A toy robot's arm is raised by this gear, but when a child forces the arm, the gear must let it slip at about 0.2 N·m and then catch again. There are two per robot, 200,000 a year.

Positions are along the shoulder axis, from the robot's middle outward:
- The pinion has 11 teeth, module 0.8, 20°, profile shift +0.4, from 32.5 to 39.5, with its axis 22 mm away. It is nylon. The ratio is 4:1.
- The arm's acetal hub passes through the gear as a round stem, thickening outward to Ø10 at 40.2. There its flange carries sixteen V teeth, facing inward, 0.96 high, between radii 6.5 and 10.5.
- A coil spring, Ø13.2 outside with 1 mm wire, pushes outward with 16 N from a seat at 33.

The gear turns with the arm through 90° and may slide inward by 1 mm.

The gear is also half of a clutch: it has to turn and slide on the hub's stem, so its bore is Ø10.15, opening slightly outward. I choose acetal, moulded, because it runs well on the nylon pinion.

The outer face carries sixteen V teeth that match the hub's. Their flanks stand at about 35°. With 16 N at a mean radius of 8.5 mm and friction of 0.2 to 0.3, they let go at 0.14 to 0.17 N·m, and at somewhat more as the spring is squeezed; the exact figure needs a test.

A 4:1 ratio gives 44 teeth. Their shift is −0.4, to match the pinion at 22 mm. The teeth are 5 mm wide, from 34 to 39, so they stay on the pinion while the gear slides back 1 mm. At 0.2 N·m they carry 0.2/0.0176 = 11 N. Behind them the disc is hollowed to a 2.4 mm web, and a Ø14.4 boss reaches in to 33 as the spring's seat.

The part in FreeCAD (millimetres):

```python
"""Shoulder gear."""

import math

import FreeCAD as App
import Part
from FreeCAD import Vector

RIB_DRAFT = 0.6
BACKLASH = 0.06  # off each tooth
FINAL_MODULE = 0.8
SHOULDER_TEETH = 44
FINAL_SHIFT = 0.4
HUB_STEM = 10
GEAR_X = (33, 34, 39)
RATCHET_X = 40.2
RATCHET_TEETH, RATCHET_R = 16, (6.5, 10.8)

ORIGIN, AXIS_Z = Vector(0, 0, 0), Vector(0, 0, 1)


def slope(angle):
    return math.tan(math.radians(angle))


def polar(radius, angle):
    return radius * math.cos(math.radians(angle)), radius * math.sin(math.radians(angle))


def post(x, y, d, z0, z1, draft):
    """A round of diameter d at z0, carried up to z1; it grows on the way by the draft."""
    high = z1 - z0
    return Part.makeCone(d / 2, d / 2 + high * slope(draft), high, Vector(x, y, z0))


def gear_outline(teeth, module, shift=0.0, thinned=BACKLASH):
    """Involute teeth of 20 degrees; the first one points along X."""
    pitch = module * teeth / 2
    base = pitch * math.cos(math.radians(20))
    tip = pitch + module * (0.95 + shift)
    root = pitch - module * (1.25 - shift)
    low = max(base, root)

    def involute(r):
        angle = math.acos(base / r)
        return math.tan(angle) - angle

    def half(r):
        thick = module * (math.pi / 2 + 2 * shift * slope(20)) - thinned
        inv = involute(r) if r > base else 0.0
        return math.degrees(thick / (2 * pitch) + involute(pitch) - inv)

    def at(r, side, k):
        x, y = polar(r, 360 * k / teeth + side * half(r))
        return Vector(x, y, 0)

    middle = low + 0.45 * (tip - low)
    edges = []
    for k in range(teeth):
        if root < low:
            edges.append(Part.LineSegment(at(root, -1, k), at(low, -1, k)).toShape())
        edges.append(Part.Arc(at(low, -1, k), at(middle, -1, k), at(tip, -1, k)).toShape())
        edges.append(Part.LineSegment(at(tip, -1, k), at(tip, 1, k)).toShape())
        edges.append(Part.Arc(at(tip, 1, k), at(middle, 1, k), at(low, 1, k)).toShape())
        if root < low:
            edges.append(Part.LineSegment(at(low, 1, k), at(root, 1, k)).toShape())
        edges.append(Part.LineSegment(at(root, 1, k), at(root, -1, (k + 1) % teeth)).toShape())
    return Part.Face(Part.Wire(edges))


def teeth(z0, z1, *gear):
    outline = gear_outline(*gear)
    outline.translate(Vector(0, 0, z0))
    return outline.extrude(Vector(0, 0, z1 - z0))


def ratchet(base, way, turn):
    """A ring of V teeth that stand on a face; they ride over their mates when the arm is forced."""
    inner, outer = RATCHET_R
    high, step = RATCHET_X - GEAR_X[2], 180 / RATCHET_TEETH

    def section(r):
        corners = ((-1, 0.9, 0), (1, 0.9, 0), (1, 0.1, 0.8 * high), (-1, 0.1, 0.8 * high))
        points = [Vector(r, side * r * slope(step) * wide, base + way * z) for side, wide, z in corners]
        return Part.makePolygon(points + points[:1])

    tooth = Part.makeLoft([section(inner), section(outer - 0.3)], True, True)
    ring = []
    for k in range(RATCHET_TEETH):
        turned = tooth.copy()
        turned.rotate(ORIGIN, AXIS_Z, turn + 2 * step * k)
        ring.append(turned)
    return ring


seat, back, face = GEAR_X
gear = teeth(back, face, SHOULDER_TEETH, FINAL_MODULE, -FINAL_SHIFT)
gear.rotate(ORIGIN, AXIS_Z, 180 / SHOULDER_TEETH)
gear = gear.cut(post(0, 0, 29, back, face - 2.4, -3))
gear = gear.fuse(post(0, 0, HUB_STEM + 4.4, seat, face - 1, 2)).removeSplitter()
gear = gear.fuse(ratchet(face, 1, 180 / RATCHET_TEETH)).removeSplitter()
gear = gear.cut(post(0, 0, HUB_STEM + 0.15, seat, face + 1, RIB_DRAFT))

result = gear.removeSplitter()
Part.show(result)
```
